Something has to keep a spring-loaded nut from sliding off the back of a connector's barrel. The barrel is 3.4 mm across, with a groove 3.0 in diameter and 0.5 wide whose front edge lines up with the nut's rear face. The nut has a 3.55 hole, presses back with 7 N and turns against the retainer. A boot behind leaves a round recess of 6.2 mm. Fitting is from the side, because the barrel's rear is shaped for a crimp. Indoors, 100,000 pieces a year.

Side fitting calls for an open ring: an E-shape with three prongs on a springy back, stamped in one stroke from hard stainless 301 strip and then tumbled.

The strip is 0.4 thick for the 0.5 groove. The bore is 2.9, so the prongs grip the 3.0 root and the ring doesn't rattle. At 6.0 outside it reaches 1.2 past the edge of the nut's hole, yet fits the recess.

The jaws stand 73 degrees either side of the mouth's middle, leaving 2 x 1.45 x sin 73° = 2.77, or 2.78 with the corners rounded. They open about 0.22 to pass the groove's root and close behind it. The mouth flares outward to 3.2, where its corners round off, to find the shaft.

Two reliefs thin the back to 0.5, so it can flex; that is still 1.25 times the thickness, enough to punch cleanly. Their outer corners have 0.6 radii to spread the bending.

CAD program (CadQuery, mm):

```python
"""ST clip. An E-ring: a flared mouth and two reliefs leave three prongs on a springy back."""

import math

import cadquery as cq

GAP = 0.1
TAIL_D = 3.4
CLIP_SEAT_D = 3.0
CLIP_D, CLIP_T, CLIP_BACK, CLIP_R, CLIP_ROOT_R = 6.0, 0.4, 0.5, 0.2, 0.6
CLIP_BORE = CLIP_SEAT_D - GAP  # it grips the groove
CLIP_MOUTH, CLIP_RELIEF = 73, (94, 168)  # degrees from the middle of the mouth


def polar(radius, angle):
    return radius * math.cos(math.radians(angle)), radius * math.sin(math.radians(angle))


relief = (
    cq.Workplane("XY")
    .polyline([(0, 0), *[polar(CLIP_D, a) for a in CLIP_RELIEF]])
    .close()
    .extrude(CLIP_T)
    .intersect(cq.Workplane("XY").circle(CLIP_D / 2 - CLIP_BACK).extrude(CLIP_T))
    .edges("|Z")
    .filter(lambda e: abs(e.Center().y) > GAP)
    .fillet(CLIP_ROOT_R)
)

jaw_x, jaw_y = polar(CLIP_BORE / 2, CLIP_MOUTH)
mouth = (
    cq.Workplane("XY")
    .polyline([(0, 0), (jaw_x, -jaw_y), (CLIP_D / 2, -TAIL_D / 2), (CLIP_D / 2, TAIL_D / 2), (jaw_x, jaw_y)])
    .close()
    .extrude(CLIP_T)
)

clip = (
    cq.Workplane("XY")
    .circle(CLIP_D / 2)
    .circle(CLIP_BORE / 2)
    .extrude(CLIP_T)
    .cut(relief)
    .cut(relief.mirror("XZ"))
    .cut(mouth)
    .edges("|Z")
    .filter(lambda e: not CLIP_BORE / 2 + GAP < math.hypot(e.Center().x, e.Center().y) < CLIP_D / 2 - GAP)
    .fillet(CLIP_R)
)

result = clip
```
